Under a child's fingertip, the back of a toy rover sags towards its rear axle. This tie joins the stack of connectors on the rover's left side to the stack in front of that axle. With a second tie on the right, it helps the back to carry 3 N.

Requirements:

- Datum: side connector's centre at mid-sheet, normal Z, key direction (−0.995, 0.099, 0).
- Rear connector: centre (38.3, −9.6, −25.1) mm, normal (0.82, 0.56, 0.10), key (0.34, −0.34, −0.87).
- Both fill hexagonal holes, 10 mm across flats with R2 corners, one corner on the key. Flanges are 17 mm across flats, with a 0.45 mm grip.
- A joint peels at 72 N mm, so the tie mustn't be stiff to bend.
- It holds its connectors under a 90 N pull, and is too long for a cylinder 57.1 mm deep.
- Packed flat; bent by hand; 50,000 a year.

A tie that must be strong in its plane but soft in bending is a strip of sheet. This one is die-cut from 0.5 mm PP synthetic paper, with a 30 mm lobe round each connector and 52.5 mm between centres. At 82.5 mm long, it can't drop into the small-parts cylinder.

One bend does the whole job. It turns the strip down by 84° along a line set askew to it, so the far lobe also moves sideways to its stack. The radius is 16.2 mm, which strains the skin by only 0.25/16.2 = 1.5 %. The curve starts 9.1 mm from the side connector's centre, just outside its flange, so the sheet lies flat where it is gripped.

The neck is 14 mm wide, and a 90 N pull gives 90/(14 × 0.5) = 12.9 MPa. Each hole is turned by 5.7° from the strip's line, so that the teeth mesh in both stacks.

The model, in CadQuery:

```python
"""Left stay."""

import math
import cadquery as cq

SHEET = 0.5
KEY = 10.0
KEY_CORNER = 2.0
LOBE, WAIST = 15.0, 14.0
STAY_PITCH = 52.5
STAY_KEY = 5.7  # a key is the angle of a seat, at which its teeth mesh with its neighbour's
LEFT_STAY_BEND = (34.1, 9.1, -84, 16.2)

heading, start, angle, radius = LEFT_STAY_BEND
bend_width = math.radians(abs(angle)) * radius

# The flat blank: two lobes joined by a waist
half = STAY_PITCH / 2
hollow = (half**2 + (WAIST / 2) ** 2 - LOBE**2) / (2 * LOBE - WAIST)
aside = WAIST / 2 + hollow
meet = math.degrees(math.atan2(aside, half))  # where a lobe runs into the waist
tx, ty = LOBE * math.cos(math.radians(meet)), LOBE * math.sin(math.radians(meet))

blank = (
    cq.Workplane("XY")
    .moveTo(tx, -ty)
    .threePointArc((half, -WAIST / 2), (STAY_PITCH - tx, -ty))
    .threePointArc((STAY_PITCH + LOBE, 0), (STAY_PITCH - tx, ty))
    .threePointArc((half, WAIST / 2), (tx, ty))
    .threePointArc((-LOBE, 0), (tx, -ty))
    .close()
    .extrude(SHEET / 2, both=True)
)
hexagon = (
    cq.Workplane("XY")
    .polygon(6, KEY / math.cos(math.radians(30)))
    .extrude(SHEET, both=True)
    .edges("|Z")
    .fillet(KEY_CORNER)
)
for x, turn in ((0, 180 - STAY_KEY), (STAY_PITCH, STAY_KEY)):
    blank = blank.cut(hexagon.rotate((0, 0, 0), (0, 0, 1), turn).translate((x, 0, 0)))

# The bend's axis runs along the local Y
axis = cq.Location((0, 0, 0), (0, 0, 1), heading) * cq.Location((start, 0, -radius))
fold = axis * cq.Location((0, 0, 0), (0, 1, 0), -angle) * cq.Location((-bend_width, 0, 0)) * axis.inverse

# The parts that stay flat, before and beyond the bend
field = cq.Workplane("XY").box(200, 200, 200, centered=(False, True, True)).val()
near = blank.cut(field.moved(axis))
far = blank.intersect(field.moved(axis * cq.Location((bend_width, 0, 0)))).val().moved(fold)


def lay(x, y, r):
    """A point of the flat outline, laid round the bend's axis at radius r."""
    h = math.radians(heading)
    along = x * math.cos(h) + y * math.sin(h) - start
    across = y * math.cos(h) - x * math.sin(h)
    return cq.Vector(r * math.sin(along / radius), across, r * math.cos(along / radius))


def wall(x, y, size, first, last, steps=60):
    """The edge of the bent sheet along an arc of the outline."""
    shares = [k / steps for k in range(steps + 1)]
    turns = [math.radians(first + share * (last - first)) for share in shares]
    points = [(x + size * math.cos(t), y + size * math.sin(t)) for t in turns]
    inner, outer = [
        cq.Edge.makeSpline([lay(px, py, r) for px, py in points], parameters=shares)
        for r in (radius - SHEET, radius + SHEET)
    ]
    return cq.Face.makeRuledSurface(inner, outer)


# The arcs run a little past both ends of the bend
walls = [
    wall(0, 0, LOBE, 95, meet),
    wall(half, aside, hollow, meet - 180, -70),
    wall(half, -aside, hollow, 112, meet),
    wall(STAY_PITCH, 0, LOBE, meet + 180, 268),
]


def on_bend(r, share):
    t = math.radians(abs(angle)) * share
    return r * math.sin(t), r * math.cos(t)


inside, outside = radius - SHEET / 2, radius + SHEET / 2
drum = (
    cq.Workplane("XZ")
    .moveTo(*on_bend(inside, 0))
    .lineTo(*on_bend(outside, 0))
    .threePointArc(on_bend(outside, 0.5), on_bend(outside, 1))
    .lineTo(*on_bend(inside, 1))
    .threePointArc(on_bend(inside, 0.5), on_bend(inside, 0))
    .close()
    .extrude(80, both=True)
)
strips = sorted(drum.val().split(*walls).Solids(), key=lambda s: s.Center().y)
bent = strips[1].moved(axis)

result = near.union(bent).union(far)
```
